Above the motor of a small servo, a compound gear has to turn on a 1.5 mm steel pin that stands on a fixed bridge, whose top (z = 0) is its thrust face, 5.54 mm across and widening downward by 3° a side.
It is driven by a 10-tooth pinion (module 0.35, shift 0.4) at z -3.9 to -1.5 and drives a 35-tooth wheel (module 0.4) at z 3.15 to 5.65, both on one axis 9.1 mm away, with ratios of 4.2 and 3.5; stall torque on it is about 0.058 N m.
Screw heads beside the bridge reach z -3.8, the driven gear's 3.43 mm radius hub begins at z -1.5, and the cover's seat is at z 6.05. It runs greased, and 100,000 are made a year.

The driving pinion lies below the thrust face and the driven wheel above it, so the gear takes the shape of a hat. Its 42-tooth wheel surrounds the bridge, and a hollow hub with 1.1 mm wall rises over it. A neck then carries the 10-tooth pinion.

The pinion sees at most 0.058 N m / 2.02 mm = 29 N, friction left out, which calls for glass-filled nylon. Injection moulding makes the hollow and both sets of teeth together.

The wheel is 1.7 mm thick, from z -3.55 to -1.85. That clears the screw heads by 0.25 mm and the hub above by 0.35 mm. The hollow is 6.6 mm wide at its mouth and leaves at least 0.3 mm around the bridge.

The bore is 1.54 mm for a 1.5 mm pin and runs from the thrust face to the top at z 5.85, a long guide against tilting, with 0.2 mm of end play. Rounded inner corners spare the hub a notch. Three gates in dimples around the hollow fill it evenly.

The model, in CadQuery:

```python
"""Second gear. Here z = 0 is the wheel's underside, 3.55 mm below the brief's thrust face; the levels among the constants count from the servo's base."""

import math
import cadquery as cq

ROOT_R = 0.3
STAGES = [
    (0.3, 10, 51, 0.4, (0, 0.08)),
    (0.35, 10, 42, 0.4, (0, 0.06)),
    (0.4, 10, 35, 0.3, (0.02, 0.025)),
    (0.5, 11, 33, 0.35, (0.045, 0)),
]
PRESSURE_ANGLE, FLANK_DEPTH = 20, 0.8  # so many modules down, the flanks run into a fully rounded root
CENTRE_X, PIN_PITCH = 11.1, 9.1
CENTRES = [PIN_PITCH, PIN_PITCH, PIN_PITCH, CENTRE_X]
PIN_D = 1.5
PIN_LEAD_IN = 0.15
PIN_PLAY = 0.04
END_PLAY = 0.2
GEAR_GAP = 0.35
FACE_1, FACE_2, FACE_3, FACE_4 = 1, 1.7, 2.5, 4.3  # widths in mesh
GEAR_1_Z = 23.7
GEAR_2_Z = GEAR_1_Z + FACE_1 + GEAR_GAP
GEAR_3_Z = GEAR_2_Z + FACE_2 + GEAR_GAP
OUTPUT_TOP = GEAR_3_Z + FACE_4
WHEEL_3_Z = OUTPUT_TOP + GEAR_GAP
GEAR_3_TOP = WHEEL_3_Z + FACE_3
GEAR_2_TOP = GEAR_3_TOP + END_PLAY
TOWER_TOP = 28.6
HAT_D, HAT_WALL, HAT_NECK_D = 8.8, 1.1, 5.2  # hollow hub of gear 2
GATE_COUNT = 3
DIMPLE_D = 1.1
DIMPLE_H = 0.15
GATES_2_R = 4.3


def toothing(stage, wheel):
    """Module, teeth, profile shift and thinning. The wheel's shift suits the centre distance."""
    module, pinion_teeth, wheel_teeth, shift, backlash = STAGES[stage]
    if wheel:
        return module, wheel_teeth, CENTRES[stage] / module - (pinion_teeth + wheel_teeth) / 2 - shift, backlash[1]
    return module, pinion_teeth, shift, backlash[0]


def tip_radius(stage, wheel):
    module, count, shift, _ = toothing(stage, wheel)
    return module * (count / 2 + 1 + shift)


def dimples(radius):
    """Hollows for the stubs of the gates, in the underside of the gear."""
    hollow = cq.Solid.makeCone(DIMPLE_D / 2, DIMPLE_D / 2 - DIMPLE_H, DIMPLE_H)
    return cq.Workplane("XY").polarArray(radius, 0, 360, GATE_COUNT).eachpoint(lambda loc: hollow.moved(loc), True)


def teeth(z, stage, wheel, mate):
    """Involute outline of a stage's wheel or pinion. Toward its mate (degrees) a wheel has a tooth, a pinion a gap."""
    module, count, shift, thinning = toothing(stage, wheel)
    alpha, pitch = math.radians(PRESSURE_ANGLE), 2 * math.pi / count
    base = module * count / 2 * math.cos(alpha)
    foot, tip = module * (count / 2 - FLANK_DEPTH + shift), tip_radius(stage, wheel)
    half = (math.pi / 2 + 2 * shift * math.tan(alpha) - thinning / module) / count + math.tan(alpha) - alpha
    first, last = (math.sqrt((r / base) ** 2 - 1) for r in (max(base, foot), tip))
    rolls = [first + (last - first) * k / 4 for k in range(5)]
    flank = [(base * math.hypot(1, roll), half - roll + math.atan(roll)) for roll in rolls]

    # the root arc leaves the flank tangentially and is deepest midway between the teeth
    gap = pitch / 2 - flank[0][1]
    bend = math.pi / 2 + half - first - pitch / 2
    root = foot * (math.cos(gap) - math.sin(gap) * math.tan(bend / 2))

    def at(r, angle):
        return r * math.cos(angle), r * math.sin(angle)

    start = math.radians(mate) + (0 if wheel else pitch / 2)
    outline = cq.Workplane("XY", origin=(0, 0, z)).moveTo(*at(foot, start - flank[0][1]))
    for k in range(count):
        turn = start + k * pitch
        if foot < base:
            outline = outline.lineTo(*at(base, turn - half))
        outline = (
            outline.spline([at(r, turn - angle) for r, angle in flank[1:]], includeCurrent=True)
            .threePointArc(at(tip, turn), at(tip, turn + flank[-1][1]))
            .spline([at(r, turn + angle) for r, angle in flank[-2::-1]], includeCurrent=True)
        )
        if foot < base:
            outline = outline.lineTo(*at(foot, turn + half))
        outline = outline.threePointArc(at(root, turn + pitch / 2), at(foot, turn + pitch - flank[0][1]))
    return outline.close()


GEAR_BORE = PIN_D + PIN_PLAY

thrust = TOWER_TOP - GEAR_2_Z
crown, neck = thrust + HAT_WALL + END_PLAY, OUTPUT_TOP - GEAR_2_Z

# wheel and hollow hub
hat = cq.Solid.makeCone(HAT_D / 2, HAT_D / 2 - 0.2, crown - FACE_2, cq.Vector(0, 0, FACE_2))
hollow = cq.Solid.makeCone(HAT_D / 2 - HAT_WALL, HAT_D / 2 - HAT_WALL - 0.1, thrust)
gear = (
    teeth(0, 1, True, 180)
    .extrude(FACE_2)
    .union(cq.Workplane(obj=hat))
    .faces(">Z")
    .edges()
    .fillet(HAT_WALL / 2)
    .cut(cq.Workplane(obj=hollow))
)
gear = (
    gear.edges("%CIRCLE")
    .filter(lambda edge: edge.IsClosed() and 0.01 < edge.Center().z <= thrust + 0.01)
    .fillet(ROOT_R)
)

# neck and pinion
gear = gear.union(cq.Workplane("XY", origin=(0, 0, crown)).circle(HAT_NECK_D / 2).extrude(neck - crown))
gear = gear.union(teeth(neck, 2, False, 180).extrude(GEAR_2_TOP - OUTPUT_TOP))

gear = gear.cut(dimples(GATES_2_R))

# bore for the pin, countersunk in the thrust face
underside = cq.Plane(origin=(0, 0, thrust), xDir=(1, 0, 0), normal=(0, 0, -1))
gear = gear.copyWorkplane(cq.Workplane(underside)).cskHole(
    GEAR_BORE, PIN_D + 2 * PIN_LEAD_IN, 90, GEAR_2_TOP - TOWER_TOP
)

result = gear
```
